A cover is needed over the optical encoder at the back of a servo motor, tight to IP67, at about 85 C inside. Datum: the bracket's rear face, z rearward, x and y from the shaft's axis.

The bracket's spigot is 71.7 mm across and 4.3 high. A 1.5 mm O-ring sits in it from z 1.3 to 3.3, in a groove 69.7 across. M3 x 14 screws with 1.3 mm washers enter at (-22.5, 35.4) and each quarter turn; the bracket is 7 thick. The encoder and its looped wires fill 54 mm across, up to z 15.5.

A cable outlet bolts on at y 41.5, with a foot from z 5.3 to 15.3 and x 2.3 to 26.3. Its hollow, 6 along z by 9.6, starts at z 7.3 and is centred on x 14.3. Its M2 screws stand at (x 5.3, z 12.3) and (x 23.3, z 8.3). A 6.2 x 3.2 plug must pass through.

Stay inside 80 mm square elsewhere and below z 30. Keep 10 mm columns free at (±31.8, ±31.8). Quantity: 50,000 a year.

PBT-GF30 V0 stands the heat and moulds to shape in one shot. The tool parts at the face that rests on the bracket, clear of the sealing bore, and one slide forms the outlet's deck and its chimney. The deck's inner face, toward the dome, is drawn by the main tool. Left upright, it would drag on the steel over its 9 mm of height, so it leans 1 degree, which thins the deck by 0.16 mm at its rear edge.

The plate is 6.3 mm high with notched corners. Its 72 mm bore closes on the O-ring and squeezes the cord by 23%. The mouth opens to 73.2 mm at 20 degrees, so the ring is pressed in gradually and not cut.

Above the plate a dome, 66 mm across with 2 mm walls, rises to 18.8 mm. That leaves 1.3 mm over the wires and about 4 mm round the encoder. The lugs are cored from below to 1.7 mm walls, which keeps thick sections from sinking.

The deck is 4.2 mm thick at the plate and takes 3 mm inserts for the M2 screws. A plinth 1.5 mm high locates the outlet. The chimney through it is 4 x 7.6 mm, enough for the plug.

CAD program (CadQuery, mm):

```python
"""Encoder cover."""

import math
import cadquery as cq

BODY_Z, BODY_L = 8.5, 73
BRACKET_Z, BRACKET_T = BODY_Z + BODY_L, 7
COVER_Z, COVER_PLATE, COVER_H = BRACKET_Z + BRACKET_T, 6.3, 18.8
BODY_HALF, NOTCH_DEPTH, LUG_R, NOTCH_R = 39.9, 13.5, 4, 6  # the notch clears an M6 socket head
MOULD_DRAFT = 1
COVER_SCREW_AT = (-22.5, 35.4)
M3_CLEAR, M2_CLEAR = 3.4, 2.2
COVER_HALF, DOME_D, DOME_R = 39.7, 66, 1.5
COVER_WALL, COVER_BORE, COVER_BORE_L = 2, 72, 4.6
COVER_MOUTH, COVER_LEAD_IN = 73.2, 20  # for the O-ring: diameter, degrees
LUG_WALL, LUG_HOLLOWS = 1.7, [(-19.3, -11.5), (11.5, 24)]
OUTLET_X = 14.3
OUTLET_Y = 41.5
OUTLET_Z = 93.8
OUTLET_L = 10
OUTLET_W = 24
OUTLET_ROOM = (2, 8, 9.6)
OUTLET_SCREWS = [(7, -9), (3, 9)]
CHIMNEY, DECK_T = (4, 7.6), 4.2
PLINTH_H = 1.5
PLINTH_PLAY = 0.1
INSERT_D, INSERT_L = 3, 3


def tan(degrees):
    return math.tan(math.radians(degrees))


def pinwheel(x, y):
    return [(x, y), (-y, x), (-x, -y), (y, -x)]


def deck(x, y, z):
    """The plane of an outlet's foot, on top of the housing."""
    return cq.Plane(origin=(x, y, z), xDir=(0, 0, 1), normal=(0, 1, 0))


def section(points):
    """A closed outline; a third number rounds that corner."""
    outline = cq.Wire.makePolygon([cq.Vector(p[0], p[1], 0) for p in points], close=True)
    s = cq.Sketch().face(outline)
    for p in points:
        if len(p) > 2:
            corner = cq.selectors.NearestToPointSelector((p[0], p[1], 0))
            s = s.reset().vertices(corner).fillet(p[2])
    return s.reset()


def rounded(width, height, r):
    return cq.Sketch().rect(width, height).vertices().fillet(r).reset()


def housing_outline(half):
    """The square with notched corners that body, bracket and cover share."""
    less = BODY_HALF - half
    wall = half - NOTCH_DEPTH
    corner = [(half, wall, LUG_R - less), (wall, wall, NOTCH_R + less), (wall, half, LUG_R - less)]
    return section([(*pinwheel(x, y)[k], r) for k in range(4) for x, y, r in corner])


COVER_SCREWS = pinwheel(*COVER_SCREW_AT)
OUTLET_PAD = deck(OUTLET_X, OUTLET_Y, OUTLET_Z - COVER_Z)
OUTLET_MID = OUTLET_Z - COVER_Z + OUTLET_L / 2


def cover_room():
    """The inside of the cover: a bore on the bracket's spigot, then the dome."""
    bore, dome, roof = COVER_BORE / 2, DOME_D / 2 - COVER_WALL, COVER_H - COVER_WALL
    lead_in = (COVER_MOUTH / 2 - bore - 0.02) / tan(COVER_LEAD_IN)
    profile = section([
        (0, 0),
        (COVER_MOUTH / 2, 0),
        (bore + 0.02, lead_in),
        (bore - 0.02, COVER_BORE_L),
        (dome, COVER_BORE_L, 1),
        (dome - 0.4, roof, 1),
        (0, roof),
    ])
    return cq.Workplane("XZ").placeSketch(profile).revolve(360, (0, 0, 0), (0, 1, 0))


def chimney():
    return (
        cq.Workplane("XZ", origin=(OUTLET_X, OUTLET_Y + PLINTH_H, OUTLET_MID))
        .placeSketch(rounded(CHIMNEY[1], CHIMNEY[0], 0.8))
        .extrude(20, taper=0.5)
    )


def outlet_deck():
    """The slide draws the deck's sides; its face toward the dome leans for the main tool."""
    inner, lean = OUTLET_Y - DECK_T, (COVER_H - COVER_PLATE) * tan(MOULD_DRAFT)
    foot = (
        cq.Workplane("XZ", origin=(OUTLET_X, OUTLET_Y, OUTLET_MID))
        .placeSketch(rounded(OUTLET_W, OUTLET_L, 2))
        .extrude(DECK_T, taper=-MOULD_DRAFT)
    )
    wedge = (
        cq.Workplane("YZ")
        .polyline([(inner, COVER_PLATE), (inner + lean, COVER_H), (inner - 1, COVER_H)])
        .close()
        .extrude(COVER_HALF)
    )
    return foot.cut(wedge)


def plinth():
    front, back, width = OUTLET_ROOM
    outline = rounded(back - front - 2 * PLINTH_PLAY, width - 2 * PLINTH_PLAY, 1 - PLINTH_PLAY)
    return (
        cq.Workplane(OUTLET_PAD)
        .center((front + back) / 2, 0)
        .placeSketch(outline)
        .extrude(PLINTH_H, taper=MOULD_DRAFT)
    )


def make_encoder_cover():
    plate = cq.Workplane("XY").placeSketch(housing_outline(COVER_HALF)).extrude(COVER_PLATE, taper=MOULD_DRAFT)
    dome = (
        cq.Workplane("XY", origin=(0, 0, COVER_PLATE))
        .circle(DOME_D / 2)
        .extrude(COVER_H - COVER_PLATE, taper=2)
        .faces(">Z")
        .edges()
        .fillet(DOME_R)
    )
    # Chimney and deck for the encoder outlet
    chimney_wall = (
        cq.Workplane("XY", origin=(OUTLET_X, OUTLET_Y - 1 - 18 / 2, COVER_PLATE - 0.5))
        .rect(CHIMNEY[1] + 2 * COVER_WALL, 18)
        .extrude(OUTLET_Z - COVER_Z + OUTLET_L - COVER_PLATE - 0.5, taper=MOULD_DRAFT)
    )
    cover = (
        plate.union(dome)
        .union(chimney_wall)
        .union(outlet_deck())
        .union(plinth())
        .cut(cover_room())
        .cut(chimney())
        .copyWorkplane(cq.Workplane(OUTLET_PAD))
        .pushPoints(OUTLET_SCREWS)
        .cboreHole(M2_CLEAR, INSERT_D, INSERT_L, DECK_T)
    )
    # The lugs are cored from below
    for start, end in LUG_HOLLOWS:
        outline = (
            cq.Sketch()
            .push([((start + end) / 2, COVER_HALF - LUG_WALL - COVER_HALF / 6)])
            .rect(end - start, COVER_HALF / 3)
            .reset()
            .circle(COVER_BORE / 2 + LUG_WALL, mode="s")
            .vertices()
            .fillet(0.7)
            .reset()
        )
        hollow = cq.Workplane("XY").placeSketch(outline).extrude(COVER_BORE_L, taper=MOULD_DRAFT)
        for k in range(4):
            cover = cover.cut(hollow.rotate((0, 0, 0), (0, 0, 1), 90 * k))
    screws = (
        cq.Workplane("XY")
        .pushPoints(COVER_SCREWS)
        .circle(M3_CLEAR / 2 + 0.05)
        .extrude(COVER_PLATE, taper=0.5)
    )
    return cover.cut(screws)


result = make_encoder_cover()
```
